Design the control rod for a joystick basin mixer. All heights are from the stem's pivot.

The stem ends in an M6 thread that reaches 26.5 mm. A thin cover lies on its shoulder, and its upper face, where your rod sits, is at 16.4 mm. The stem leans 12.5° fore and aft and 15° sideways, and needs 0.25 to 1.2 N m to move. We would like 15 N at the fingertips, but cabinet doors pass 75 mm above the pivot. The bowl's inner wall is 26 mm to each side at a height of 27 mm. Wet hands use it every day, and caretakers take it off to reach the valve. 20,000 a year.

Height and force pull against each other: 15 N at 1.2 N m would need an 80 mm lever, and the doors allow 75. The tip is set at 70 mm, which leaves 5 mm under the doors and gives 3.6 to 17 N. The wish is missed only with the stiffest valves.

The rod tapers from 11 mm at the top, where fingers hold it, to 9 mm at the root. Leaning 15° sideways, it still clears the bowl's wall by over 13 mm.

It is turned from 12 mm brass C360 bar, which cuts and taps freely, then polished and chromed. The M6 thread is 12.5 mm deep for 10.1 mm of stem, so the rod's face seats on the cover before the stem runs out of thread. It is screwed on hand-tight; the motion only tilts it, so nothing turns it loose and no tool is needed. The top edge is rounded by 0.4 mm.

The part in CadQuery (millimetres):

```python
"""Lever. A tapered rod, screwed hand-tight on the stem. It only tilts, so nothing unscrews it in use."""

import cadquery as cq

STEM_SHOULDER = 15.2
STEM_THREAD_D = 6
STEM_PITCH = 1
CAP_T = 1.2
ROD_TOP_D, ROD_ROOT_D, ROD_TO, ROD_EDGE = 11, 9, 70, 0.4
ROD_THREAD, ROD_HOLE = 12.5, 15.5  # M6
ROD_FROM = STEM_SHOULDER + CAP_T

lever = (
    cq.Workplane("XZ")
    .polyline([(0, ROD_FROM), (ROD_ROOT_D / 2, ROD_FROM), (ROD_TOP_D / 2, ROD_TO), (0, ROD_TO)])
    .close()
    .revolve(360, (0, 0), (0, 1))
    .faces(">Z")
    .edges()
    .fillet(ROD_EDGE)
)
lever = lever.faces("<Z").workplane(origin=(0, 0, ROD_FROM)).hole(STEM_THREAD_D, ROD_THREAD)
lever = lever.faces("<Z").workplane(origin=(0, 0, ROD_FROM)).hole(STEM_THREAD_D - STEM_PITCH, ROD_HOLE)

result = lever
```
